Air leaves a plug-in fan module through this plate, which also carries the pull handle and stops the module on the chassis, over an opening 42.4 mm wide and 42.3 mm high. From the plate's centre, four self-clinching spacers with 5.4 mm barrels sit at ±16 mm both ways (only three of them screwed down during a pull), and two M3 screws hold the handle's 6.5 mm feet at 15 mm above and below; the handle brings 100 N of pull, or 50 N sideways acting 24 mm in front. At least 700 mm² must be open with no hole over 6.5 mm, the plate must keep within 50 mm of width and 44.45 mm of height, and 100,000 are made a year.

Strength and open area compete here, so I start from 1.2 mm HC340LA sheet, stamped in a progressive die and zinc plated. A honeycomb gives the most opening for an even web: hexagons 5 mm across flats with 1.2 mm webs leave 778 mm², and measure 5.8 mm across corners. They are punched in several strokes, so that the punches stand apart.

The pattern stops short of the loaded places. Whole sheet remains within 5 mm of each spacer's centre and 3.5 mm of each foot's. Between those lands the webs carry the pull and the sideways load in bending, and that needs a test.

The outline is 46 × 42 mm. It overlaps the opening by 1.8 mm at each side and stays inside its height. The spacers lie only 5 mm from the top and bottom edges, so those edges must be held while clinching.

CAD program (CadQuery, mm):

```python
"""Faceplate."""

from math import sqrt
import cadquery as cq

HALF_HIGH = 21  # from the plate's centre to its top and bottom edges
M3_CLEAR = 3.4
FAN_HOLES = 32
PLATE_W, PLATE_T, PLATE_R = 46, 1.2, 0.8
VENT_AF, VENT_WEB, VENT_RINGS = 5, 1.2, 3  # 40% of the plate is open, 48% of the fan's face
VENT_FIELD, CLINCH_LAND, FOOT_LAND = 42.4, 5, 3.5  # the honeycomb's width, and radii of whole sheet round spacers and feet
CLINCH_D = 5.41
HANDLE_PITCH = 30

FEET = [(0, -HANDLE_PITCH / 2), (0, HANDLE_PITCH / 2)]


def corners(workplane):
    return workplane.rarray(FAN_HOLES, FAN_HOLES, 2, 2)


def vents():
    """The honeycomb. It is cut back round the spacers and the handle's feet, and a bridge of whole sheet carries each foot."""
    pitch, steps = VENT_AF + VENT_WEB, range(-VENT_RINGS - 1, VENT_RINGS + 1)
    cells = [((i + j % 2 / 2) * pitch, j * pitch * sqrt(3) / 2) for i in steps for j in steps[1:]]
    cells = [(x, y) for x, y in cells if abs(x) < PLATE_W / 2 and (abs(y) < HANDLE_PITCH / 2 or pitch < abs(x) < 2 * pitch)]
    flat, tip = VENT_AF / 2, VENT_AF / sqrt(3)
    hexagon = [
        (0, tip),
        (-flat, tip / 2),
        (-flat, -tip / 2),
        (0, -tip),
        (flat, -tip / 2),
        (flat, tip / 2),
        (0, tip),
    ]
    honeycomb = cq.Sketch().push(cells).polygon(hexagon)
    field = cq.Workplane("XY").rect(VENT_FIELD, 2 * HALF_HIGH).extrude(PLATE_T)
    spacers = corners(cq.Workplane("XY")).circle(CLINCH_LAND).extrude(PLATE_T)
    feet = cq.Workplane("XY").pushPoints(FEET).circle(FOOT_LAND).extrude(PLATE_T)
    return (
        cq.Workplane("XY")
        .placeSketch(honeycomb)
        .extrude(PLATE_T)
        .intersect(field)
        .cut(spacers)
        .cut(feet)
    )


plate = (
    cq.Workplane("XY")
    .box(PLATE_W, 2 * HALF_HIGH, PLATE_T, centered=(True, True, False))
    .edges("|Z")
    .fillet(PLATE_R)
)
plate = corners(plate.faces(">Z").workplane(origin=(0, 0, 0))).hole(CLINCH_D)
plate = plate.faces(">Z").workplane(origin=(0, 0, 0)).pushPoints(FEET).hole(M3_CLEAR)
plate = plate.cut(vents())

result = plate
```
